- The straight member between elbow and wrist of a robot arm.
- Length datum: its elbow end, 83 mm from the elbow axis. The two end fittings' shoulders, Ø85, stand 423.3 mm apart, and its skin must be flush with them.
- Each fitting has a sleeve Ø80.3 × 30 long that is bonded inside, with 0.1 mm for adhesive all round.
- A Ø5 pin goes into each sleeve 15 mm from the tube's end. Both pins lie on one line, since they set the joint axes parallel.
- Four wires run inside; an air hose is strapped outside.
- Load: 380 Nm in bending when the elbow's brake slips. With 10 kg at the tool, 720 mm from the elbow axis, it may add 0.5 mm of sag at most.
- Mass: 0.9 kg at most.
- 3,000 a year, for dusty halls.

Sag and mass decide here, not strength. A thin round tube in 6061-T6, Ø85 with a wall of 2.55, has a second moment of 562,000 mm⁴. Its sag at the tool is 98 × (637³ − 214³) / 3 / (69,000 × 562,000) = 0.2 mm. It weighs 660 mm² × 423 mm × 2.7 g/cm³ = 0.75 kg; the same tube in steel would weigh nearly three times that.

The tube is sawn from drawn stock of Ø88.9 and turned to Ø85, which makes it flush with the shoulders. Each end is bored to Ø80.5 for 31 mm, so the adhesive gap is true and the sleeve never bottoms. A short cone leads back to the Ø79.9 bore, and a 0.5 mm chamfer leads the sleeve in.

At the bored section 380 Nm give 380,000 / 11,800 = 32 MPa. Even three times that beside a pin hole is far below yield. The pin holes are reamed on one line, and the tube is anodised.

The model, in CadQuery:

```python
"""Forearm tube."""

import cadquery as cq

FOREARM = 572.3
LEAD = 0.5  # lead-in chamfer
MEDIUM_PORT_X = 66
SMALL_PORT_X = 54
FOREARM_TUBE = (85, 2.55)  # diameter, wall
SLEEVE = 30
SKIM = 0.3
TUBE_PIN, TUBE_PIN_Z = (5, 10), 15  # clocks each end in its tube
TUBE_ENDS = {  # connection, length that shows
    "bend": (MEDIUM_PORT_X, 17), "wrist": (SMALL_PORT_X, 12)}

length = FOREARM - sum(port_x + shows for port_x, shows in TUBE_ENDS.values())
d, wall = FOREARM_TUBE
bore, seat, deep = d / 2 - wall, d / 2 - wall + SKIM, SLEEVE + 1

tube = (
    cq.Workplane("XZ")
    .polyline([
        (seat, LEAD), (seat + LEAD, 0), (d / 2, 0),
        (d / 2, length), (seat + LEAD, length), (seat, length - LEAD),
        (seat, length - deep), (bore, length - deep - 1),
        (bore, deep + 1), (seat, deep),
    ])
    .close()
    .revolve(360, (0, 0), (0, 1))
)

pin_holes = (
    cq.Workplane("YZ", origin=(-d / 2, 0, 0))
    .pushPoints([(0, TUBE_PIN_Z), (0, length - TUBE_PIN_Z)])
    .circle(TUBE_PIN[0] / 2)
    .extrude(TUBE_PIN[1])
)

result = tube.cut(pin_holes)
```
